A thin folded hood, 1.5 mm aluminium, holds an adhesive cartridge in its cradle. Two hand knobs clamp it. This part reinforces the hood's front under the knobs. Datum: the lower knob's screw. Up and right run along and across the cartridge, which leans 30° to the right.

- Knob screws M5, the second 53 mm above the first; each boss is 13 mm across and pulls up to about 1 kN.
- With the knobs slack, the hood must hang on the screws by its own weight.
- It comes off without removing a knob: up 8 mm, then away to the right.
- The hood's flat front reaches 8 mm left of the screws, over 80 mm right, 41 mm down and 71 mm up. From 40 mm right of the screws a pointed toe reaches 61 mm down.
- Gloved operators do this several times a shift.
- Quantity: 200 a year.

The hood's movement draws the slots. Each begins at the screw's resting place, runs 8 mm down and then leaves through the left edge. Lifting the hood brings the screw to the lower leg, and the hood moves off to the right. When it hangs, the screw sits at the closed top of the slot and the hood cannot slide away. The lean draws it to the right with half its weight, and the tongues left of the slots stop it there.

The slots are 5.5 mm wide for M5 screws. Narrow tongues remain to their left, which 1.5 mm sheet alone would soon bend. I add 3 mm, three times the hood's own section with it.

The plate is 45 x 107 mm, with 2 mm corner radii. To the right of the slots a strip 34 mm wide stays whole and ties both together.

It is flat, so 5052-H32 sheet is laser-cut in one go, slots included, and needs no tool. It is bonded to the hood's front.

The model, in CadQuery:

```python
"""Clamp plate. The lower knob's screw stands at x = -48, z = 41; the plate's back lies at y = 0, its front at y = -3."""

import cadquery as cq

CLEAR = {3: 3.4, 4: 4.5, 5: 5.5, 6: 6.6, 8: 9}  # ISO 273 medium
DECK_T = 3
SPINE_W = (96, 514)
SCREW_U = -11
HOLDER_U = (-54, 41)
YOKE_W = (137, 190)
KNOB_U = -48
HOOD_L = 112
HOOD_LIFT = 8  # with its knobs slack the hood lifts so far and comes off to the right


def knob_slot():
    """Bayonet slot, open to the left: its weight keeps the hood on the slackened knobs."""
    r = CLEAR[5] / 2
    return (
        cq.Workplane("XZ")
        .moveTo(-r, 0)
        .threePointArc((0, r), (r, 0))
        .lineTo(r, -HOOD_LIFT - r + 2)
        .tangentArcPoint((-2, -2))
        .lineTo(-20, -HOOD_LIFT - r)
        .lineTo(-20, -HOOD_LIFT + r)
        .lineTo(-r, -HOOD_LIFT + r)
        .close()
        .extrude(DECK_T)
    )


left = HOLDER_U[0] - 2
plate = (
    cq.Workplane("XZ")
    .moveTo((left + SCREW_U) / 2, (5 + HOOD_L) / 2)
    .rect(SCREW_U - left, HOOD_L - 5)
    .extrude(DECK_T)
    .edges("|Y")
    .fillet(2)
)
for w in YOKE_W:
    plate = plate.cut(knob_slot().translate((KNOB_U, 0, w - SPINE_W[0])))

result = plate
```
